A 98 g battery pack lies in a bay in the underside of a small floor robot, on a screwed hatch. Your part stops it from rattling up and down.

Datum is the middle of the pack, seen from above, and the hatch's inner face.

- Pack: 68 long, 37 wide, 19 high. Its long sides are half round, so only the middle 18 of its top is flat.
- Bay roof: flat, 20.4 above the hatch's face, which leaves 1.4 above the pack's top.
- A slot for the pack's plug is cut through the roof from 34 mm along the length, at one end.

The robot gets knocks from furniture and is carried about. The pack is changed now and then from below, with the robot on its back, and the part must stay in the bay. Dry rooms, 5 to 40 °C. Yearly need: 60,000.

A soft layer thicker than the 1.4 gap will hold the pack and take up the tolerances of pack and bay. I use self-adhesive foam 2 mm thick. Fitted, it is squeezed by 0.6, or 30%, which keeps it pressing without much load on the hatch.

The adhesive goes to the roof, so the pad stays behind when the pack is taken out.

It is a plain rectangle, 56 x 28, with 2 mm corners, die cut from sheet. The length stops 6 mm short of the plug's slot. The width is more than the pack's flat top: beyond the flat the foam still touches the rounded sides until the gap reaches 2 mm, about 12 from the middle. That also steadies the pack a little against rolling.

The part in OpenSCAD (millimetres):

```openscad
// Battery pad. z = 0 is its lower face before it is squeezed, 18.4 above the hatch's inner face; the upper face sticks to the roof.

$fn = 96;

PACK_PAD = [-28, 28, -14, 14];
PACK_PAD_T = 2;
PACK_PAD_R = 2;


// A rectangle [x0, x1, y0, y1] with round corners.
module box(span, r) {
    translate([span[0] + r, span[2] + r])
        offset(r = r)
            square([span[1] - span[0] - 2 * r, span[3] - span[2] - 2 * r]);
}


linear_extrude(PACK_PAD_T)
    box(PACK_PAD, PACK_PAD_R);
```
